- Drives a welding robot's carriage along a fixed rack at 500 mm/s, with 5.3 kN lasting and 6.9 kN peak.
- Rack: module 2, 20°, 24 mm wide, hardened.
- Gearbox shaft: upright, 32 mm, with a 10 mm key, 35.5 mm long and standing 3 mm out of the shaft, and an M10 thread in its end. It gives 192 N m lasting, 250 N m peak and at most 150 rpm. It can be placed to suit the pinion.
- Datum is the shaft's collar, 45 mm across, facing down. The shaft ends 39.5 mm below it. The rack lies from 17 to 41 mm below it, on a seat whose edge is 1.5 mm behind the rack's pitch line.
- A guard leaves 88 mm square round the shaft.
- Dusty shop; 150 a year.

Speed and force bracket the size. At 150 rpm, 500 mm/s needs a pitch diameter of at least 64 mm. For 5.3 kN from 192 N m it may be at most 72 mm. I take the top of that range: 36 teeth of module 2, 76 mm over the tips.

The tips reach 0.5 mm over the rack's seat, so the pinion ends 1 mm above it. Its 24 mm teeth then overlap the rack by 23 mm. A 52 mm hub, 16 mm long, fills the way up to the collar. The whole is 40 mm long, 0.5 mm more than the shaft, so an end washer clamps the pinion and not the shaft.

At peak the key's flank bears 250,000 / 16 / (3 x 35.5) = 147 MPa.

42CrMo4 takes induction hardening on the teeth, to match the hardened rack. The bore is turned with stock and ground after hardening, so that it runs true to the teeth.

The part in CadQuery (millimetres):

```python
"""Rail pinion. Its lower, toothed end is on z = 0; the hub's end, at z = 40, meets the shaft's collar."""

import math
import cadquery as cq

KEY = {14: (5, 2.3), 19: (6, 2.8), 22: (6, 2.8), 32: (10, 3.3)}  # DIN 6885: width, depth in the hub
BACKLASH = 0.1

RACK_MODULE = 2
PINION_TEETH = 36
GEARBOX_SHAFT = 32
PINION_W = 24
PINION_HUB = 16
HUB_D = 52


def teeth(module, count):
    """A 20 degree involute spur gear, with a tooth on +x."""
    pitch, angle = module * count / 2, math.radians(20)
    base, tip, root = pitch * math.cos(angle), pitch + module, pitch - 1.25 * module

    def involute(r):
        a = math.acos(min(base / r, 1))
        return math.tan(a) - a

    def half(r):
        return (math.pi * module / 2 - BACKLASH) / (2 * pitch) + involute(pitch) - involute(r)

    def polar(r, t):
        return (r * math.cos(t), r * math.sin(t))

    sketch = cq.Workplane("XY").moveTo(*polar(root, -half(root)))
    for k in range(count):
        middle = k * math.tau / count
        if k:
            sketch = sketch.lineTo(*polar(root, middle - half(root)))
        sketch = (
            sketch.threePointArc(polar(pitch, middle - half(pitch)), polar(tip, middle - half(tip)))
            .lineTo(*polar(tip, middle + half(tip)))
            .threePointArc(polar(pitch, middle + half(pitch)), polar(root, middle + half(root)))
        )
    return sketch.close()


def keyway(shaft, length):
    width, depth = KEY[shaft]
    return cq.Workplane("XY").box(shaft / 2 + depth, width, length, centered=(False, True, False))


result = (
    teeth(RACK_MODULE, PINION_TEETH)
    .extrude(PINION_W)
    .faces(">Z")
    .workplane()
    .circle(HUB_D / 2)
    .extrude(PINION_HUB)
    .faces(">Z")
    .workplane()
    .hole(GEARBOX_SHAFT)
    .faces(">Z")
    .edges()
    .chamfer(0.5)
    .faces("<Z")
    .edges(cq.selectors.NearestToPointSelector((0, 0, 0)))
    .chamfer(0.5)
    .cut(keyway(GEARBOX_SHAFT, PINION_W + PINION_HUB))
)
```
